A spring balancer helps to hold up a robot's arm. This part closes the front of its tube, seats the springs and guides the pull rod. Measure z along the rod from the trunnion axis.

The steel tube is Ø300 with a 12 mm wall and ends at z = 357. Three nested springs push forward on your part with up to 31 kN together:
- outer, Ø270 outside and Ø220 inside, ending at z = 347
- middle, Ø214 and Ø172, at z = 339
- inner, Ø166 and Ø132, at z = 331.

The Ø40 rod slides about 260 mm in two bought bronze bushes, 50 outside and 40 long, behind a wiper 50 outside and 7 wide. The rod's eye comes back to z = 380, and the piston inside comes forward to z = 90. The balancer works in oil mist and scale. Make 120 a year.

Length is the problem. The rod wants its bushes far apart, but the eye comes back to z = 380. The head therefore ends at 374 and grows inward: a Ø70 snout runs back to z = 262 inside the inner spring. The bushes then span 102 mm from end to end, with the wiper in front of them.

The springs stand on a staircase. Steps of Ø217, Ø169 and Ø129 each enter one spring with 3 mm of play on the diameter and centre it, and the face behind each step seats that spring.

All of this is round, so it is turned and bored from S355 bar, which welds well to the tube. A Ø275.6 spigot enters the tube, and a Ø290 rim rests on its end. The 5 mm ledge that is left takes a fillet weld. With a 3.5 mm throat it carries 31,000 / (π × 290 × 3.5) = 10 MPa.

CAD program (build123d, mm):

```python
"""Balancer head."""

import math
from collections import namedtuple
from build123d import *

LEAD_IN = 0.5
HEADROOM = 9  # every cut starts this far above its face
Thread = namedtuple("Thread", "pitch head key clear sink")
METRIC = {3: Thread(0.5, 5.5, 2.5, 3.4, 6.5), 4: Thread(0.7, 7, 3, 4.5, 8), 5: Thread(0.8, 8.5, 4, 5.5, 10), 6: Thread(1, 10, 5, 6.6, 11),
          8: Thread(1.25, 13, 6, 9, 14), 10: Thread(1.5, 16, 8, 11, 18), 12: Thread(1.75, 18, 10, 13.5, 20), 16: Thread(2, 24, 14, 17.5, 26),
          20: Thread(2.5, 30, 17, 22, 33), 24: Thread(3, 36, 19, 26, 40)}
Holes = namedtuple("Holes", "way at points d depth kind pitch tilt", defaults=("drill", None, None))  # kind: drill, ream, sink or tap; tilt: the frame of a slanted face
Bore = namedtuple("Bore", "way at centre steps cored", defaults=(0,))  # steps: (diameter, depth), widest first
Spigot = namedtuple("Spigot", "way at centre d height outside cored")
Flat = namedtuple("Flat", "way at outline deep", defaults=(0,))
Pocket = namedtuple("Pocket", "way at outline deep")  # milled from the solid
Undercut = namedtuple("Undercut", "way at centres d width")  # the back of a flange, faced by a disc cutter that comes in from the side
Groove = namedtuple("Groove", "way at centres d width")  # for a circlip in a bore; at: its outer flank
Keyseat = namedtuple("Keyseat", "key d z")  # on the +X side of a shaft
Bearing = namedtuple("Bearing", "name bore outside width")
Turned = namedtuple("Turned", "outer inner grooves corner funnel", defaults=(None, (), 0, 0))


def polar(radius, angle, centre=(0, 0)):
    return centre[0] + radius * math.cos(math.radians(angle)), centre[1] + radius * math.sin(math.radians(angle))


def chain(arcs):
    """A face from arcs (start, middle or None, end) joined by straight lines."""
    points, edges = [p for arc in arcs for p in arc if p], []
    if sum(a[0] * b[1] - a[1] * b[0] for a, b in zip(points, points[1:] + points[:1])) < 0:
        arcs = [arc[::-1] for arc in arcs[::-1]]
    for (start, middle, end), following in zip(arcs, arcs[1:] + arcs[:1]):
        if middle:
            edges.append(Edge.make_three_point_arc(start, middle, end))
        if math.dist(end, following[0]) > 1e-6:
            edges.append(Edge.make_line(end, following[0]))
    return Face(Wire(edges))


def rounded(points, radius=0):
    """A polygon of corners (x, y) or (x, y, radius)."""
    arcs = []
    for before, corner, after in zip(points[-1:] + points[:-1], points, points[1:] + points[:1]):
        here, r = Vector(corner[:2]), corner[2] if len(corner) > 2 else radius
        a, b = ((Vector(p[:2]) - here).normalized() for p in (before, after))
        half = math.radians(a.get_angle(b)) / 2
        start, end = (tuple(here + v * (r / math.tan(half))) for v in (a, b))
        arcs.append((start, tuple(here + (a + b).normalized() * (r / math.sin(half) - r)) if r else None, end))
    return chain(arcs)


def oblong(x0, x1, y0, y1, radius=0):
    return rounded([(x0, y0), (x1, y0), (x1, y1), (x0, y1)], radius)


def belt(circles):
    """The outline that wraps circles (x, y, radius) anticlockwise; a negative radius is a hollow."""
    normals = [math.degrees(math.atan2(b[1] - a[1], b[0] - a[0]) - math.acos((a[2] - b[2]) / math.dist(a[:2], b[:2]))) for a, b in zip(circles, circles[1:] + circles[:1])]
    arcs = []
    for (x, y, r), first, last in zip(circles, normals[-1:] + normals[:-1], normals):
        sweep = (last - first) % 360 if r > 0 else -((first - last) % 360)
        arcs.append(tuple(polar(r, first + sweep * f, (x, y)) for f in (0, 0.5, 1)))
    return chain(arcs)


def disc(diameter, centre=(0, 0)):
    return Face(Wire.make_circle(diameter / 2, Plane(origin=centre)))


def stations(steps, inside, sharp=0, funnel=0):
    """The (radius, z) corners along stepped diameters, with a lead-in at every edge."""
    ends, sizes = [steps[0], *(z for _, z in steps[1:])], [d / 2 for d, _ in steps[1:]]
    side, points = -1 if inside else 1, []
    for k, r in enumerate(sizes):
        for z, way, other in ((ends[k], 1, k - 1), (ends[k + 1], -1, k + 1)):
            drop = side * (r - sizes[other]) if 0 <= other < len(sizes) else 9
            c = min(LEAD_IN, drop) if r and 2 * r != sharp and drop > 0.15 and ends[k + 1] - ends[k] > 1.5 else 0
            c, run = (drop, funnel * drop) if funnel and r == min(sizes) else (c, c)
            points += [(r - side * c, z), (r, z + way * run)][::way] if c else [(r, z)]
    return [p for p, q in zip(points, [None] + points) if not q or math.dist(p, q) > 1e-6]


def half_section(points):
    return Plane.XZ * rounded(points)


def section_of(turned, sharp=0):
    outside = stations(turned.outer, False, sharp)
    if turned.corner:
        outside[:2] = [(outside[1][0], outside[0][1], turned.corner)]
    inside = stations(turned.inner, True, funnel=turned.funnel) if turned.inner else [(0, outside[0][1]), (0, outside[-1][1])]
    while len(inside) > 2 and inside[0][0] == inside[1][0] == 0 and inside[2][0] == 0:
        inside.pop(1)
    return half_section(outside + inside[::-1])


def gear_outline(gear, socket=False):
    """Involute teeth of 20 degrees, the first on +X, a little longer than the blank; or the socket that takes them as a spline."""
    pitch = gear.module * gear.teeth / 2
    base, root, tip = pitch * math.cos(math.radians(20)), pitch - (0.9 if socket else 1.25) * gear.module, pitch + (1.2 if socket else 1.1) * gear.module
    involute = lambda r: math.degrees(math.tan(a := math.acos(min(base / r, 1))) - a)
    half = lambda r: 90 / gear.teeth - math.degrees(BACKLASH * gear.module / 2 / pitch) * (not socket) + involute(pitch) - involute(r)
    blend = 0.38 * gear.module if root + gear.module / 2 < base else 0  # the hob's tip radius, at the foot of a radial flank
    foot = [(root + up * blend, half(root) + math.degrees(out * blend / root)) for up, out in ((0, 1.05), (0.37, 0.35))]
    flank, arcs = [*foot, *((r, half(r)) for r in (max(root, base), pitch, tip))], []
    for k in range(gear.teeth):
        rising, falling = ([polar(r, 360 * k / gear.teeth + side * a) for r, a in flank] for side in (-1, 1))
        arcs += [(rising[0], blend and rising[1], rising[2 if blend else 0]), tuple(rising[2:]), tuple(falling[:1:-1]), (falling[2 if blend else 0], blend and falling[1], falling[0])]
    return chain(arcs)


def blank_size(gear):
    return gear.module * (gear.teeth + 2)


WAYS = {"+X": Vector(1, 0, 0), "-X": Vector(-1, 0, 0), "+Y": Vector(0, 1, 0), "-Y": Vector(0, -1, 0), "+Z": Vector(0, 0, 1), "-Z": Vector(0, 0, -1)}
ACROSS = {"X": Plane.YZ, "Y": Plane.XZ, "Z": Plane.XY}


def spot(way, at, point=(0, 0)):
    u, v = point
    return Vector({"X": (at, u, v), "Y": (u, at, v), "Z": (u, v, at)}[way[-1]])


def seat(way, at, point=(0, 0)):
    """A place on a face, with its z out of the face."""
    return Plane(spot(way, at, point), x_dir=(0, 1, 0) if way[1] == "X" else (1, 0, 0), z_dir=WAYS[way]).location


def laid(outline, axis, at):
    return Pos(spot(axis, at)) * (ACROSS[axis] * outline)


def prism(outline, axis, start, end, mode=Mode.ADD):
    extrude(laid(outline, axis, start), end - start, dir=WAYS["+" + axis], mode=mode)


def diameter_at(steps, z):
    return next(d for d, end in steps[1:] if z < end)


def in_bore(turned, diameter, z):
    """Whether a groove is cut from inside."""
    return bool(turned.inner) and diameter - diameter_at(turned.inner, z) < diameter_at(turned.outer, z) - diameter


def turn(turned, gear=None):
    revolve(section_of(turned, gear and blank_size(gear)), Axis.Z)
    for diameter, z, width in turned.grooves:
        prism(disc(diameter) if in_bore(turned, diameter, z) else disc(max(d for d, _ in turned.outer[1:]) + 1) - disc(diameter), "Z", z, z + width, Mode.SUBTRACT)
    if gear:
        hob(gear)


def hob(gear):
    prism(disc(blank_size(gear) + 8) - gear_outline(gear), "Z", gear.z0 - 1, gear.z1 + 1, Mode.SUBTRACT)


def key_outline(key, z):
    return belt([(0, z + side * (key.length - key.width) / 2, key.width / 2) for side in (-1, 1)])


def keyway(key, bore, z0, z1):
    prism(oblong(0, bore / 2 + key.hub, -key.width / 2, key.width / 2), "Z", z0, z1, Mode.SUBTRACT)


def pitch_of(holes):
    return holes.pitch or METRIC[holes.d].pitch


def drilled_depth(holes):
    return holes.depth + {"tap": 3 * pitch_of(holes) if holes.kind == "tap" else 0, "ream": 2}.get(holes.kind, 0)


def drill_size(holes):
    if holes.kind != "tap":
        return holes.d - (0.2 if holes.d < 13 else 0.5) * (holes.kind == "ream")
    core = holes.d - pitch_of(holes)
    return round(core + 0.01, 1) if core < 13 else round(2 * core) / 2


def lead_ins(bore):
    """The steps of a bore that get a chamfer: (diameter, depth of the shoulder)."""
    return [(d, top) for (wide, top), (d, deep) in zip(bore.steps, bore.steps[1:]) if wide - d >= 6 and deep - top >= 3 and top < 45]


def mouths(*cuts):
    """Where holes open, each with its z out of the face."""
    return [(holes.tilt or Location()) * seat(holes.way, holes.at, p) for holes in cuts for p in holes.points]


def cutter(cut):
    """The room that a cut takes away."""
    if isinstance(cut, (Flat, Pocket)):
        return [Solid.extrude(laid(cut.outline, cut.way[1], cut.at), WAYS[cut.way] * (cut.deep + HEADROOM))]
    if isinstance(cut, (Undercut, Groove)):
        return [Solid.extrude(laid(disc(cut.d, p), cut.way[1], cut.at), WAYS[cut.way] * -cut.width) for p in cut.centres]
    if isinstance(cut, Keyseat):
        return [Solid.extrude(laid(key_outline(cut.key, cut.z), "X", cut.d / 2 - cut.key.sunk), WAYS["+X"] * HEADROOM)]
    if isinstance(cut, Spigot):
        r = cut.d / 2
        points = [(0, 0), (r - LEAD_IN, 0), (r, -LEAD_IN), (r, -cut.height), (cut.outside / 2, -cut.height), (cut.outside / 2, HEADROOM), (0, HEADROOM)]
    else:
        steps = cut.steps if isinstance(cut, Bore) else [(cut.d, cut.depth), (drill_size(cut), drilled_depth(cut))][:1 + (cut.kind in ("tap", "ream"))]
        points, top = [(0, HEADROOM)], -HEADROOM
        for d, deep in steps:
            chamfered = isinstance(cut, Bore) and (d, top) in lead_ins(cut)
            points += [*([(d / 2 + LEAD_IN, -top), (d / 2, -top - LEAD_IN)] if chamfered else [(d / 2, -top)]), (d / 2, -deep)]
            top = deep
        points.append((0, -top))
    tool = Solid.revolve(half_section(points), 360, Axis.Z)
    return [place * tool for place in (mouths(cut) if isinstance(cut, Holes) else [seat(cut.way, cut.at, cut.centre)])]


def machine(cuts):
    for cut in cuts:
        add(cutter(cut), mode=Mode.SUBTRACT)


BACKLASH = 0.03  # of the module, off each gear's teeth
CAN, CAN_WALL, CAN_Z, CAN_BOSS, CAN_FRONT = 300, 12, (-205, 357), 262, 374
Spring = namedtuple("Spring", "outer wire coils step")
NEST = OUTER_SPRING, MIDDLE_SPRING, INNER_SPRING = Spring(270, 25, 6.75, 0), Spring(214, 21, 8.7, 8), Spring(166, 17, 10.5, 16)  # the middle one is wound left-handed
SPRING_SEAT = 347
SPRING_PILOTS = [spring.outer - 2 * spring.wire - 3 for spring in NEST]
BUSH = Bearing("graphite-plugged bronze bush", 40, 50, 40)
BUSH_Z = (CAN_BOSS, CAN_FRONT - BUSH.width - 10)
CAN_HEAD = Turned((CAN_BOSS, (70, SPRING_SEAT - 24), *((SPRING_PILOTS[k], SPRING_SEAT - NEST[k].step) for k in (2, 1, 0)), (CAN - 2 * CAN_WALL - 0.4, CAN_Z[1]), (CAN - 10, CAN_FRONT)),
                  (CAN_BOSS, (BUSH.outside, CAN_BOSS + BUSH.width), (44, BUSH_Z[1]), (BUSH.outside, CAN_FRONT)))
turned = CAN_HEAD
cuts = ()
gear = None
key = None
spline = None

with BuildPart() as piece:
    turn(turned, gear)
    if spline:
        hob(spline)
    if key:
        keyway(key, turned.inner[1][0], turned.outer[0], turned.outer[-1][1])
    machine(cuts)

result = piece.part
```
